A tracked slope mower of 350 kg stands on four wheels a side. Two upright plates, one on each side of the wheels, carry their axles. This is one of those plates.

Measured from the rear axle, forward and up:

- M16 axle bolts at 0, 244 and 488 mm clamp the wheels' spacers between the plates.
- The front axle, at 732 mm, must slide 35 mm back and 15 mm forward to tension the track.
- The piece hangs from the underside of a flat steel plate 65 mm up, which runs from 57 to 637 mm.
- A steel lug for the tension screw, 36 mm high, sits on this piece at 644 mm, centred on the axle line.
- With the track taut, its guide horns pass 64 mm below the axle line and 64 mm beyond the end axles.
- One axle may take the whole weight, 1700 N on each plate, or 1100 N sideways on each plate across a bank.
- Mud and rain; 1200 a year.

The sideways load sets the thickness. The piece is welded under the flat plate, and the front axle may stand 110 mm beyond the weld's end. There 1100 N gives 121 N m. The piece is 100 mm high at that end, so 6 mm thickness sees 121,000 / 600 = 202 N/mm², which S355 bears. Upright loads matter less, since they bend it on edge.

The outline is flat, so it is laser cut with all its holes and needs no tooling. The edges are brushed for the paint.

The three fixed holes are 16.5 mm, close on the M16 bolts, so the wheels stay in line. The front axle has a slot 17 mm wide with 50 mm of travel. Both ends are rounded at 35 mm, which leaves about 26 mm of steel round holes and slot. The lower edge runs 35 mm under the axles, 29 mm clear of the horns.

The part in build123d (millimetres):

```python
"""Beam plate, drawn in side view: x runs forward and y up from the ground, with the rear axle at (-392, 118)."""

import math
from build123d import *

PLATE = 6
EDGE_BREAK, OPENING = 0.3, 50  # on blanks too large to tumble: round the outline, and round openings of this size and over
TRACK_PITCH = 60
TRACK_LINKS = 37
TRACK_IN, TRACK_OUT, TREAD_H = 10, 8, 20  # rubber inside and outside the cords, and the lugs on it
WHEEL_D = 160
AXLE_Z = WHEEL_D / 2 + TRACK_IN + TRACK_OUT + TREAD_H
REAR_WHEEL_Y = -392
BEAM_END_R = 35
BEAM_TOP_Z = 183
BEAM_YS = (-335, 245)
AXLE_HOLE, IDLER_SLOT, IDLER_BACK, IDLER_ON = 16.5, 17, 35, 15
SPROCKET_Y, SPROCKET_Z, TEETH = -310, 320, 11
SPROCKET_R = TEETH * TRACK_PITCH / math.tau


def track_runs(idler_y):
    """The cord line round sprocket, rear wheel and idler: centre, radius, first angle and wrap of each arc, and the straight after it."""
    wheels = [(SPROCKET_Y, SPROCKET_Z, SPROCKET_R), (REAR_WHEEL_Y, AXLE_Z, WHEEL_D / 2 + TRACK_IN), (idler_y, AXLE_Z, WHEEL_D / 2 + TRACK_IN)]
    leaves = []
    for a, b in zip(wheels, wheels[1:] + wheels[:1]):
        span = math.dist(a[:2], b[:2])
        leaves.append((math.atan2(b[1] - a[1], b[0] - a[0]) - math.acos((a[2] - b[2]) / span), math.sqrt(span**2 - (a[2] - b[2]) ** 2)))
    return [(*wheels[k], leaves[k - 1][0], (leaves[k][0] - leaves[k - 1][0]) % math.tau, leaves[k][1]) for k in range(3)]


def taut_idler():
    """Where the idler stands when the track is taut."""
    y = 0
    for _ in range(12):
        y += (TRACK_LINKS * TRACK_PITCH - sum(r * wrap + straight for _, _, r, _, wrap, straight in track_runs(y))) / 2
    return y


IDLER_Y = taut_idler()
WHEEL_YS = [REAR_WHEEL_Y + k * (IDLER_Y - REAR_WHEEL_Y) / 3 for k in range(4)]


def holes(points, d):
    """Round holes in the sketch that is open."""
    with Locations(*points):
        Circle(d / 2, mode=Mode.SUBTRACT)


def sheet_side(part, face):
    """One side of a sheet: this face, and the bends and flanges that run on from it."""
    side = [face]
    for near in side:
        for edge in near.outer_wire().edges():
            side += [f for f in part.faces() if f not in side and edge in f.edges() and f.normal_at(edge @ 0.5).dot(near.normal_at(edge @ 0.5)) > 0.99]
    return side


def beam_plate_blank():
    front, low = IDLER_Y + IDLER_ON, AXLE_Z - BEAM_END_R
    with BuildPart() as part:
        with BuildSketch():
            with BuildLine():
                rear_end = CenterArc((REAR_WHEEL_Y, AXLE_Z), BEAM_END_R, 122, 148)
                front_end = CenterArc((front, AXLE_Z), BEAM_END_R, 270, 164)
                Line((REAR_WHEEL_Y, low), (front, low))
                Polyline(front_end @ 1, (BEAM_YS[1], BEAM_TOP_Z), (BEAM_YS[0] - 20, BEAM_TOP_Z), rear_end @ 0)
            make_face()
            holes([(y, AXLE_Z) for y in WHEEL_YS[:-1]], AXLE_HOLE)
            with Locations((IDLER_Y + (IDLER_ON - IDLER_BACK) / 2, AXLE_Z)):
                SlotCenterToCenter(IDLER_ON + IDLER_BACK, IDLER_SLOT, mode=Mode.SUBTRACT)
        extrude(amount=PLATE)
    return part.part


blank = beam_plate_blank()

with BuildPart() as part:
    add(blank)
    faces = [face for largest in part.faces().sort_by(SortBy.AREA)[-2:] for face in sheet_side(part.part, largest)]
    openings = [wire for face in faces for wire in face.inner_wires() if max(wire.bounding_box().size) >= OPENING]
    edges = [edge for wire in [face.outer_wire() for face in faces] + openings for edge in wire.edges()]
    chamfer([edge for edge in edges if edges.count(edge) == 1], EDGE_BREAK)

result = part.part
```
